Please design the plate between a robot's last reducer and whatever tool the user bolts on. Tools will be changed often.

Datum: the reducer's output face and its axis. The output is Ø50, with a centring recess Ø30 x 3 deep and eight M4 threads, 10 deep, on Ø42. The first thread lies 22.5° from the zero line. The reducer's body behind is Ø63. The housing that carries it has a drilled zero mark on its side, 90° clockwise from the zero line as seen from the tool.

The tool side must follow ISO 9409-1-50-4-M6: outside Ø63, pilot bore Ø31.5, four M6 threads on Ø50, and a Ø6 dowel on the same circle, on the zero line. Apart from the dowel, nothing may stand proud of the tool face, which should lie no more than 15 mm ahead of the datum.

The tool weighs up to 20 kg, centred 150 mm ahead and 80 mm off the axis. The drive's peak torque is 32 N m. Quantity: 40 a year.

Threads that are used at every tool change, in a plate this thin, call for steel. I take 42CrMo4, blackened so that the fits keep their size.

The plate is 11 mm thick. That gives the M6 threads their full 11 mm and leaves 6.5 mm under the sunk heads of the M4 screws. A spigot of Ø29.98, 2 mm long, centres it in the reducer.

The standard fixes the M6 circle, so the eight counterbores of Ø7.5 sit between those threads and the dowel. Walls of 3 mm remain there, and 1.5 mm towards the pilot bore, or 1 mm at its chamfer. The M4 screws hold about 8 × 6 kN × 0.15 × 0.021 m = 150 N m by friction, well above 32.

Rim, back and spigot are turned in one holding, so they run true to each other. Pilot, threads, dowel hole and counterbores are then milled. A drilled mark on the rim shows the axis's zero.

CAD program (OpenSCAD, mm):

```openscad
/* Tool flange. z runs along the axis toward the tool, and the datum, the reducer's output face, lies at z = 74. The zero line with the dowel points to +y, the drilled mark to +x. */

$fn = 96;
eps = 0.01;

CLOSE_SLIP = 0.02;
MARK_D = 3.5;  // the mark on the rim; at the axis's zero it lines up with the one on the housing that carries the reducer
MARK_DEPTH = 3;
M4_CLEARANCE = 4.5;
FLANGE_OUT = 85;
R6_FACE = 74;
R6_RECESS = 30;
R6_OUTPUT_CIRCLE = 42;
FLANGE_D = 63;  // ISO 9409-1-50-4-M6
FLANGE_CIRCLE = 50;
FLANGE_PILOT = 31.5;
FLANGE_T = FLANGE_OUT - R6_FACE;
FLANGE_COUNTERBORE = [7.5, 4.5];
LEAD = 0.5;

// Children on a bolt circle.
module ring(circle, count, start = 0) {
    for (k = [0 : count - 1])
        rotate([0, 0, start + 360 * k / count])
            translate([circle / 2, 0, 0])
                children();
}

// A hole down from the origin.
module drill(d, depth) {
    translate([0, 0, -depth])
        cylinder(d = d, h = depth + eps);
}

// A bore with its lead-in chamfer.
module seat(d, depth, lead = LEAD) {
    drill(d, depth);
    translate([0, 0, -lead - eps])
        cylinder(r1 = d / 2 - eps, r2 = d / 2 + lead + eps, h = lead + 2 * eps);
}

// A round step with chamfered outer corners, as a half profile.
module blank() {
    back = R6_FACE;
    recess_r = (R6_RECESS - CLOSE_SLIP) / 2;
    flange_r = FLANGE_D / 2;
    rotate_extrude()
        polygon([
            [0, back - 2],
            [recess_r - LEAD, back - 2],
            [recess_r, back - 2 + LEAD],
            [recess_r, back],
            [flange_r - LEAD, back],
            [flange_r, back + LEAD],
            [flange_r, FLANGE_OUT - LEAD],
            [flange_r - LEAD, FLANGE_OUT],
            [0, FLANGE_OUT]
        ]);
}

module zero_mark() {
    rotate([0, 90, 0])
        drill(MARK_D, MARK_DEPTH);
}

module flange() {
    difference() {
        blank();
        translate([0, 0, FLANGE_OUT]) {
            seat(FLANGE_PILOT, 6);

            // tool screws and dowel
            ring(FLANGE_CIRCLE, 4, 45)
                drill(6, FLANGE_T + eps);
            translate([0, FLANGE_CIRCLE / 2, 0])
                drill(6, FLANGE_T + eps);

            // screws into the reducer's output
            ring(R6_OUTPUT_CIRCLE, 8, 22.5) {
                drill(FLANGE_COUNTERBORE[0], FLANGE_COUNTERBORE[1]);
                drill(M4_CLEARANCE, FLANGE_T + eps);
            }
        }
        translate([FLANGE_D / 2, 0, R6_FACE + FLANGE_T / 2])
            zero_mark();
    }
}

flange();
```
